- Covers an 868 MHz antenna on the end wall of a metal outdoor case. Radio waves must pass; water must not.
- Datum: the wall's outer face, outward positive, on the antenna's axis.
- Inside it: a wire coil 6.0 mm across, from +9 to +32.1 mm, and below it a metal sleeve 6.3 mm across, from -10 to +5 mm. Both go in from the case's side and are glued.
- It sits in a rubber grommet that reaches from -13 to +3.5 mm, with a 9 mm hole that should be stretched by about 1 mm. The hole's outer mouth is chamfered to 10.4 mm.
- It must go into the grommet by hand and stay there without other parts.
- Knocks during handling; sun, rain, -40 to 65 °C; flame-retardant.
- Yearly need: 200,000.

A metal cover would shield the antenna, so this is a plastic thimble, moulded in flame-retardant polycarbonate for its toughness in the cold. It is closed at the outer end, which leaves the grommet as the only joint to seal.

The 10 mm neck stretches the 9 mm hole. It is 16.5 mm long, the grommet's own thickness, between a 12 mm shoulder outside and an 11.2 mm bead inside. The bead tapers to 9.4 mm, so it starts in the hole's 10.4 mm mouth, can be pushed through and then holds on its square back.

The bore starts at 7 mm and narrows to 6.0 mm at the closed end. That taper lets the long core pin draw out, clears the sleeve and centres the coil's last turn. Walls are 1.5 mm at the neck and about 2.5 mm along the stub, where knocks land, and the tip is rounded to 3.5 mm.

The model, in CadQuery:

```python
"""Antenna cap."""

from math import radians, tan
import cadquery as cq

RIM = 10.5
AC_CABLE = 10
DC_FLANGE_THICK = 3.5
LIP_THICK = 2
LIP_PLAY = 0.5
LIP_FACE = -RIM - LIP_PLAY - LIP_THICK
ANTENNA_D, ANTENNA_REACH, ANTENNA_TIP = 11.5, 34.5, 3.5
ANTENNA_BORE, ANTENNA_WALL, ANTENNA_BEAD = 7, 2, 0.6


def lean(length, angle):
    return length * tan(radians(angle))


def turned(*profile):
    """A body of revolution about z, from corners (diameter, z)."""
    return (
        cq.Workplane("XZ")
        .polyline([(d / 2, z) for d, z in profile])
        .close()
        .revolve(360, (0, 0), (0, 1))
    )


foot, roof = LIP_FACE - LIP_THICK, ANTENNA_REACH - ANTENNA_WALL
cap = (
    turned((ANTENNA_BORE, foot), (AC_CABLE - ANTENNA_BEAD, foot), (AC_CABLE + 2 * ANTENNA_BEAD, LIP_FACE), (AC_CABLE, LIP_FACE),
           (AC_CABLE, DC_FLANGE_THICK), (ANTENNA_D + 0.5, DC_FLANGE_THICK), (ANTENNA_D - 0.5, ANTENNA_REACH),
           (0, ANTENNA_REACH), (0, roof), (ANTENNA_BORE - 2 * lean(roof - foot, 0.6), roof))
    .faces(">Z")
    .edges()
    .fillet(ANTENNA_TIP)
)

result = cap
```
